Join a servo motor to the ball screw of a torch lifter, in line and square. z = 0 is the flat top of the bearing block; the screw's axis is x = y = 0.

From below, a turned cap of 49.96 mm diameter, true to the screw, stands up to z = 6.3. The screw ends at z = 27. The motor has a 60 mm square flange, a 49.96 mm pilot 3 mm long, a 30 mm shaft and four M5 holes on a 70 mm circle at 45 degrees. The block has M5 threads to match. Leave 1 mm between the shafts.

The coupling is 30 mm in diameter and 34 mm long, centred at z = 27. Its two clamp screws face +y at x = −11, z = 16 and 38, and must be reached with everything assembled. The lifter's slide carries a sheet shutter that passes 14 mm in front of the mount, and leaves this side open only in the lowest 27 mm of the stroke. Peak torque is 2.4 N m. We need 40 a year.

The shafts set the height: 27 + 1 + 30 = 58 mm. The motor flange sets the outline, 60 mm square.

One 50 mm bore runs right through. The cap centres it at the bottom and the motor's pilot at the top, so centring depends on a single cut with 0.04 mm of play at each end. Two separate seats could be bored out of line. The end faces set the motor square, so they must be parallel to each other and square to the bore. The coupling turns inside with 10 mm all round.

I mill it from 6061 and anodise it. The wall is 5 mm at the flats, ample for 2.4 N m. Four 5.5 mm holes pass long M5 screws from the motor flange into the bearing block, so one set clamps the whole stack.

Two 7 mm holes in the +y side, at z = 16 and 38, admit a key to the coupling's screws, once the slide is run down and its shutter is clear.

The model, in CadQuery:

```python
"""Motor mount. Stands flat on the bearing block. One bore takes both the bearing cap and the motor's pilot; a key reaches the coupling's two screws through the side."""

import math
import cadquery as cq


def grid(xs, ys):
    return [(x, y) for x in xs for y in ys]


def pair(distance, middle=0):
    return (middle - distance / 2, middle + distance / 2)


def square(side, x=0, y=0):
    return grid(pair(side, x), pair(side, y))


def on_circle(diameter, x=0, y=0):
    """Four holes at 45 degrees on a bolt circle."""
    return square(diameter / math.sqrt(2), x, y)


CLEAR = {3: 3.4, 4: 4.5, 5: 5.5, 6: 6.6, 8: 9, 10: 11, 12: 13.5, 16: 17.5, 20: 22}
LEAD_IN = 0.5
SMALL_SERVO = {"square": 60, "long": 150, "flange": 8, "pilot": 50, "circle": 70, "screw": 5, "shaft": 14, "shaft_long": 30, "plug": 20}
LIFT_LONG = 420
BEARING_BLOCK_THICK = 25
BEARING_TOP = LIFT_LONG + BEARING_BLOCK_THICK
MOUNT_HIGH = 58
COUPLING_SCREWS = grid((-11,), pair(22))
MOTOR_Z = BEARING_TOP + MOUNT_HIGH
SCREW_END = MOTOR_Z - SMALL_SERVO["shaft_long"] - 1

part = (
    cq.Workplane("XY")
    .box(SMALL_SERVO["square"], SMALL_SERVO["square"], MOUNT_HIGH, centered=(True, True, False))
    .edges("|Z")
    .fillet(4)
    .faces(">Z")
    .workplane(origin=(0, 0, MOUNT_HIGH))
    .pushPoints(on_circle(SMALL_SERVO["circle"]))
    .hole(CLEAR[SMALL_SERVO["screw"]])
    .faces(">Z")
    .workplane(origin=(0, 0, MOUNT_HIGH))
    .hole(SMALL_SERVO["pilot"])
)

# A seat with its lead-in chamfer.
part = part.faces(">Z").edges("%CIRCLE").edges(cq.selectors.RadiusNthSelector(-1)).chamfer(LEAD_IN)

key_holes = (
    cq.Workplane("XZ", origin=(0, SMALL_SERVO["square"] / 2, SCREW_END - MOTOR_Z + MOUNT_HIGH))
    .pushPoints(COUPLING_SCREWS)
    .circle(7 / 2)
    .extrude(SMALL_SERVO["square"] / 2)
)

result = part.cut(key_holes)
```
